A self-closing coolant plug needs a rear half that joins it to a hose and backs its valve spring. Take the face where the hose ends as zero, with the plug's front positive. The hose has a 6 mm bore and 11 outside, and a crimped ferrule 12.8 long. The front half meets this part at 2.2; from there it has a 7.8 bore for 1.5, then an M7 × 0.5 female thread up to 8.0. The spring is 4.6 outside and 25.1 long at rest, and pushes with up to 13.9 N. Its front end rests on a valve at 14.1, whose prongs are 5.1 across and must be stopped at 7.0. Glycol coolant passes through at 5 bar, 15 at proof. Production is 40,000 a year.

Everything here is round about one axis, so it is turned from bar, in stainless 303, which cuts freely and stands the coolant and the crimp.

The front face lies at 7.0 and stops the valve. Its 4.8 bore guides the spring but is too small for the 5.1 prongs. The spring needs 25.1 behind 14.1, so its seat lies at -11, deep inside the barb, where the bore steps down to 3.8. That leaves 0.85 of wall under the barbs' 6.5 root.

Three barbs 7.2 across hold the hose over 13 mm, and a 12.5 flange ends it.

Ahead of the flange, a 6.2 seat 1.5 wide carries an O-ring of 1 mm cord. In the 7.8 bore the cord has 0.8 of room, a squeeze of 20%. The M7 × 0.5 thread follows.

The model, in OpenSCAD:

```openscad
// Plug tail.

$fn = 96;

HOSE_BORE = 6;
BARB_L = 13;
BARB_ROOT = 6.5;
BARB_CREST = 7.2;
BARB_PITCH = 3.6;
BARB_LAND = 1.4;
PLUG_FLANGE = 12.5;
Z_JOINT = 2.2;
Z_SPRING = -11;
Z_TAIL = 7;
PLUG_THREAD = 7;
TAIL_BORE = 3.8;
SPRING_BORE = 4.8;
BARB = [
    [BARB_ROOT, 0],
    for (k = [3:-1:1])
        let (z = k * BARB_PITCH - BARB_L)
        each [
            [BARB_ROOT, z],
            [BARB_CREST, z],
            [BARB_CREST, z - 0.3],
            [BARB_ROOT, z - (BARB_PITCH - BARB_LAND)]
        ],
    [HOSE_BORE, -BARB_L]
];
RING_SEAT = 6.2;
RING_W = 1.5;
TAIL = [
    [SPRING_BORE, Z_TAIL],
    [PLUG_THREAD - 0.6, Z_TAIL],
    [PLUG_THREAD, Z_TAIL - 0.3],
    [PLUG_THREAD, Z_JOINT + RING_W],
    [RING_SEAT, Z_JOINT + RING_W],
    [RING_SEAT, Z_JOINT],
    [10.5, Z_JOINT],
    [10.5, 1.4],
    [PLUG_FLANGE - 0.4, 1.4],
    [PLUG_FLANGE, 1.2],
    [PLUG_FLANGE, 0.2],
    [PLUG_FLANGE - 0.4, 0]
];
profile = concat(TAIL, BARB, [
    [TAIL_BORE, -BARB_L],
    [TAIL_BORE, Z_SPRING],
    [SPRING_BORE, Z_SPRING]
]);

rotate_extrude()
    polygon([for (p = profile) [p[0] / 2, p[1]]]);
```
